- Turns the push of six pistons in line into 2100 N·m at 1500 rpm for an alternator. x runs rearward from the middle main bearing.
- Stroke 150 mm, firing order 1-5-3-6-2-4 at even intervals; peak push 186 kN a piston.
- Main bearings: seven, 168 mm apart, bore 105, 30 wide. Only their upper halves have an oil groove. The middle one is 39.8 mm over its thrust faces.
- Rod bearings: midway between the mains, bore 88, 48 wide, oiled through the shaft.
- Front: gear with bore 70 from x −560 to −530, then a pulley to −725, both on 12 mm keys; M24 end bolt.
- Rear: seal on 150 mm at x 528 to 541; flywheel at x 562, centred on 150, eight M16 on a 110 circle, one 12 mm dowel.
- Piston skirts come down to 145 mm from the axis.
- 60 a year.

Sixty shafts a year would not pay for forging dies. The shaft is cast in GJS-600 round a foam pattern that is used once, then turned, induction-hardened, ground and balanced.

The throws stand 75 mm out, in pairs 120° apart, for even firing. Pins and mains overlap by (105 + 88) / 2 − 75 = 21.5 mm, which stiffens the webs between them. These are 35 mm thick and bend most: 93,000 × 37.5 / (120 × 35² / 6) = 142 MPa. R5 fillets ease the corners, outside the shells' width.

Each pin gets oil through an 8 mm drilling from the main bearing on its outer side. That journal is also drilled straight across, so one mouth always faces the grooved upper shell.

The middle webs stand 40 mm apart, giving 0.2 mm of end float. Counterweights end at radius 118 and pass 27 mm below the piston skirts.

CAD program (CadQuery, mm):

```python
"""Crankshaft."""

from math import sqrt
import cadquery as cq

BOTH = (-1, 1)


def row(pitch, count, middle=0.0):
    return [middle + (k - (count - 1) / 2) * pitch for k in range(count)]


def drillings(body, ways):
    """Straight passages, each (diameter, mouth, end)."""
    for d, a, b in ways:
        way = cq.Vector(b) - cq.Vector(a)
        body = body.cut(cq.Workplane(obj=cq.Solid.makeCylinder(d / 2, way.Length, cq.Vector(a), way)))
    return body


def spot_faces(ways, diameter, depth):
    """A flat at the mouth of each slanted passage, on which its drill starts square."""
    return [(diameter, a, (cq.Vector(a) + (cq.Vector(b) - cq.Vector(a)).normalized() * depth).toTuple()) for _, a, b in ways]


def make_key(width, height, length):
    """Parallel key DIN 6885 A along x, about its middle."""
    return cq.Workplane("XY", origin=(0, 0, -height / 2)).slot2D(length, width).extrude(height)


STROKE = 150
CYLINDER_PITCH = 168
BLOCK_REAR = 525
MAIN_D = 105
CRANKPIN_D = 88
NOSE_D = 70
CYLINDERS = row(CYLINDER_PITCH, 6)
MAINS = row(CYLINDER_PITCH, 7)
FIRING = (0, 480, 240, 600, 120, 360)  # crank angle at which each cylinder fires: 1-5-3-6-2-4
GEAR_X = -560
GEAR_W = 30
FLYWHEEL_X = 562
MAIN_HALF, PIN_HALF, CRANK_FILLET = 20, 29, 5


def journal(start, end, diameter, height=0):
    """A journal, with 0.08 of play and a fillet into the web at each end; it runs on into the webs."""
    r, f = diameter / 2 - 0.04, CRANK_FILLET
    return (
        cq.Workplane("XY", origin=(0, 0, height))
        .moveTo(start - 1, 0)
        .lineTo(start - 1, r + f + 1)
        .lineTo(start, r + f + 1)
        .lineTo(start, r + f)
        .tangentArcPoint((f, -f))
        .lineTo(end - f, r)
        .tangentArcPoint((f, f))
        .lineTo(end, r + f + 1)
        .lineTo(end + 1, r + f + 1)
        .lineTo(end + 1, 0)
        .close()
        .revolve(360, (0, 0, 0), (1, 0, 0))
    )


def point_on(throw, x, y, z):
    return (throw * cq.Location((x, y, z))).toTuple()[0]


THROWS = [cq.Location((x, 0, 0), (1, 0, 0), -fire) for x, fire in zip(CYLINDERS, FIRING)]
CRANK_DRILLINGS = [(8, point_on(throw, -2 * s, 0, (STROKE + CRANKPIN_D) / 2 + 4), point_on(throw, s * (CYLINDER_PITCH / 2 + 2), 0, -MAIN_D / 2 - 4))
                   for throw, s in zip(THROWS, sorted(BOTH * 3))]  # each pin is fed from the main bearing on its outer side
CRANK_SPOTS = spot_faces(CRANK_DRILLINGS, 10, 8)  # on the pins
CROSS_DRILLINGS = [(8, *(point_on(throw, s * CYLINDER_PITCH / 2, 0, z) for z in (MAIN_D / 2 + 4, -MAIN_D / 2 - 4)))
                   for throw, s in zip(THROWS, sorted(BOTH * 3))]  # one end always faces the upper shell's groove
CRANK_KEYS = [((GEAR_X + GEAR_W - 27, 0, NOSE_D / 2 - 1), (12, 8, 50)), ((-680, 0, NOSE_D / 2 - 1), (12, 8, 50))]
PULLEY_WELL, NOSE_WASHER_T = -725, 20  # the face in the crank pulley that the nose bolt clamps, and the washer on it


def cheek(start):
    """One web, rounded about the pin, its counterweight turned to a radius of 118."""
    corner = -sqrt(118**2 - 100**2)
    return (
        cq.Workplane("YZ", origin=(start, 0, 0))
        .moveTo(56, STROKE / 2)
        .threePointArc((0, STROKE / 2 + 56), (-56, STROKE / 2))
        .lineTo(-66, 0)
        .lineTo(-100, -60)
        .lineTo(-100, corner)
        .threePointArc((0, -118), (100, corner))
        .lineTo(100, -60)
        .lineTo(66, 0)
        .close()
        .extrude(CYLINDER_PITCH / 2 - MAIN_HALF - PIN_HALF)
    )


def crank_nose():
    r, f, end = MAIN_D / 2 - 0.04, CRANK_FILLET, MAINS[0] + MAIN_HALF
    return (
        cq.Workplane("XY")
        .moveTo(-720, 0)
        .lineTo(-720, NOSE_D / 2 - 2)
        .lineTo(-718, NOSE_D / 2 - 0.01)
        .lineTo(GEAR_X + GEAR_W, NOSE_D / 2 - 0.01)
        .lineTo(GEAR_X + GEAR_W, r)
        .lineTo(end - f, r)
        .tangentArcPoint((f, f))
        .lineTo(end, r + f + 1)
        .lineTo(end + 1, r + f + 1)
        .lineTo(end + 1, 0)
        .close()
        .revolve(360, (0, 0, 0), (1, 0, 0))
    )


def crank_tail():
    r, f, start, end = MAIN_D / 2 - 0.04, CRANK_FILLET, MAINS[-1] - MAIN_HALF, BLOCK_REAR + 2
    return (
        cq.Workplane("XY")
        .moveTo(start - 1, 0)
        .lineTo(start - 1, r + f + 1)
        .lineTo(start, r + f + 1)
        .lineTo(start, r + f)
        .tangentArcPoint((f, -f))
        .lineTo(end - f, r)
        .tangentArcPoint((f, f))
        .lineTo(end, 74.99)
        .lineTo(FLYWHEEL_X - 1, 74.99)
        .lineTo(FLYWHEEL_X, 74)
        .lineTo(FLYWHEEL_X, 0)
        .close()
        .revolve(360, (0, 0, 0), (1, 0, 0))
    )


def crankshaft_casting():
    throw = (
        journal(-PIN_HALF, PIN_HALF, CRANKPIN_D, STROKE / 2)
        .union(cheek(PIN_HALF))
        .union(cheek(MAIN_HALF - CYLINDER_PITCH / 2))
    )
    crank = crank_nose()
    for k, place in enumerate(THROWS):
        crank = crank.union(cq.Workplane(obj=throw.val().moved(place)))
        if k < len(THROWS) - 1:
            x = MAINS[k + 1]
            crank = crank.union(journal(x - MAIN_HALF, x + MAIN_HALF, MAIN_D))
    return crank.union(crank_tail())


crank = crankshaft_casting()
for place, size in CRANK_KEYS:
    crank = crank.cut(make_key(*size).translate(place))
crank = drillings(crank, CRANK_DRILLINGS)
crank = drillings(crank, CRANK_SPOTS)
crank = drillings(crank, CROSS_DRILLINGS)

flywheel_bolts = cq.Workplane("YZ", origin=(FLYWHEEL_X + 26, 0, 0)).polarArray(55, 0, 360, 8).circle(8).extrude(-56)
nose_bolt = cq.Workplane("YZ", origin=(PULLEY_WELL - NOSE_WASHER_T, 0, 0)).circle(12).extrude(80)
flywheel_dowel = cq.Workplane("YZ", origin=(FLYWHEEL_X, 0, 0)).polarArray(55, 22.5, 360, 1).circle(6).extrude(-15)

result = crank.cut(flywheel_bolts).cut(nose_bolt).cut(flywheel_dowel)
```
